- Rotor shaft and lead screw in one line: turns in the motor and drives a nut that cannot turn.
- Datum: the free tip, 0 mm.
- Host's bearing: 2 mm bore, over the first 2 mm.
- Nut: 3 mm long, single-start right-hand thread, pitch 1.2 mm, 60°, bore 2.2 mm, groove bottom 3.1 mm. It travels 45 mm at least, plus about 5 mm for a switch.
- Front bush: 2 mm bore, from 55.8 to 58.3 mm. It is slid on from the motor end.
- Ring magnet: 2 mm bore, from 58.55 to 65.15 mm, glued on; it comes on after the bush.
- Thrust washers: 2.05 mm bore, 0.25 mm thick, loose on the shaft, one between the magnet and each bush.
- Rear bush: 2 mm bore, from 65.44 to 67.94 mm; nothing may stick out behind it.
- Loads: 2 N along the axis, about 1.3 mN m from a cold motor, 15 turns/s.
- The maker cannot roll threads. 200,000 a year.

Since the thread must be cut, the steel is a free-machining stainless, 303, turned from 3 mm bar. The shaft is 67.8 mm long and ends just inside the rear bush.

The thread runs from 2 to 55 mm, 3 mm across with a 2 mm root. Journals are 1.97 mm: below the root, so the threading tool runs out freely, and 0.03 mm loose in the bores. A 1.85 mm neck separates thread and front journal.

No shoulder can locate the magnet, because the front bush has to pass. Instead a pocket 4 mm long and 1.85 mm across holds glue under it. At 2 N the bond sees 2 / (π × 1.85 × 4) = 0.09 MPa.

Both ends have 60° centres to support the slender bar, and the tip is rounded to enter its bearing. The thread is about 18 diameters long and may spring under the tool, so the first flanks need checking.

The model, in CadQuery:

```python
"""Screw shaft."""

from math import radians, tan
import cadquery as cq

CUP_L = 4.4
PLATE_T = 0.6
COLLAR_L = 1
SPIGOT_IN = 0.9
BUSH_L = COLLAR_L + PLATE_T + SPIGOT_IN
MOTOR_END = CUP_L + PLATE_T + COLLAR_L
THRUST_FACE = MOTOR_END - BUSH_L
MAGNET_L = 6.6
WASHER_T = 0.25
MAGNET_X = WASHER_T - THRUST_FACE
SCREW_D, ROOT_D, PITCH, ROOT_FLAT, THREAD_ANGLE = 3, 2, 1.2, 0.35, 60
JOURNAL_D, TIP_L, TIP_R, THREAD_L, NECK_D, NECK_L = 1.97, 2, 0.5, 53, 1.85, 0.8  # the journals run in 2 mm H7 bores
POCKET_D, POCKET_L, RAMP = 1.85, 4, 0.3  # holds the magnet's glue; sunk, so that the front bush passes without oiling it
CENTRE_D, TIP_CENTRE_D, CENTRE_ANGLE = 1.3, 0.95, 60  # lathe centres in the ends
EDGE = 0.15
FLANK = tan(radians(THREAD_ANGLE / 2))
CENTRE_L, TIP_CENTRE_L = (d / 2 / tan(radians(CENTRE_ANGLE / 2)) for d in (CENTRE_D, TIP_CENTRE_D))
SHAFT_L = TIP_L + THREAD_L + NECK_L + 2 * MOTOR_END
TIP_X = MOTOR_END - SHAFT_L
FIRST_GROOVE = 2.5  # this and the next two are measured from the tip
THREAD_END = TIP_L + THREAD_L
POCKET_AT = MAGNET_X - TIP_X + (MAGNET_L - POCKET_L) / 2


def thread_groove(floor_d, open_d, floor_w, first, length):
    """The turns of a right-hand groove that passes +x at z = first, and runs out at both ends of the length."""
    floor, mouth = floor_d / 2, open_d / 2 + (open_d - floor_d) / 20
    mouth_w = floor_w + 2 * abs(mouth - floor) * FLANK
    profile = [(floor, -floor_w / 2), (mouth, -mouth_w / 2), (mouth, mouth_w / 2), (floor, floor_w / 2)]
    starts = [first + i * PITCH for i in range(-1, round(length / PITCH) + 1)]
    faces = []
    for start in starts:
        edges = [cq.Wire.makeHelix(PITCH, PITCH, r, cq.Vector(0, 0, start + z)).Edges()[0] for r, z in profile]
        faces += [cq.Face.makeRuledSurface(a, b) for a, b in zip(edges, edges[1:] + edges[:1])]
    for end in (starts[0], starts[-1] + PITCH):
        outline = cq.Wire.makePolygon([cq.Vector(r, 0, end + z) for r, z in profile], close=True)
        faces.append(cq.Face.makeFromWires(outline))
    return cq.Workplane(obj=cq.Solid.makeSolid(cq.Shell.makeShell(faces)))


def journal_steps():
    """Diameter and place of each corner from the neck to the rear journal."""
    neck_end, pocket_end = THREAD_END + NECK_L, POCKET_AT + POCKET_L
    return [(NECK_D, THREAD_END), (NECK_D, neck_end), (JOURNAL_D, neck_end + RAMP),
            (JOURNAL_D, POCKET_AT - RAMP), (POCKET_D, POCKET_AT), (POCKET_D, pocket_end), (JOURNAL_D, pocket_end + RAMP)]


corners = [(0, 0), (JOURNAL_D, 0), (JOURNAL_D, TIP_L), (SCREW_D, TIP_L + (SCREW_D - JOURNAL_D) / 2),
           (SCREW_D, THREAD_END - (SCREW_D - NECK_D) / 2), *journal_steps(), (JOURNAL_D, SHAFT_L), (0, SHAFT_L)]
groove = thread_groove(ROOT_D, SCREW_D, ROOT_FLAT, FIRST_GROOVE, THREAD_L)
shaft = (
    cq.Workplane("XZ")
    .polyline([(d / 2, z) for d, z in corners])
    .close()
    .revolve(360, (0, 0, 0), (0, 1, 0))
    .edges("<Z").fillet(TIP_R)
    .edges(">Z").chamfer(EDGE)
    .cut(cq.Workplane(obj=cq.Solid.makeCone(TIP_CENTRE_D / 2, 0, TIP_CENTRE_L)))
    .cut(cq.Workplane(obj=cq.Solid.makeCone(
        CENTRE_D / 2, 0, CENTRE_L, cq.Vector(0, 0, SHAFT_L), cq.Vector(0, 0, -1))))
    .cut(groove)
)

result = shaft
```
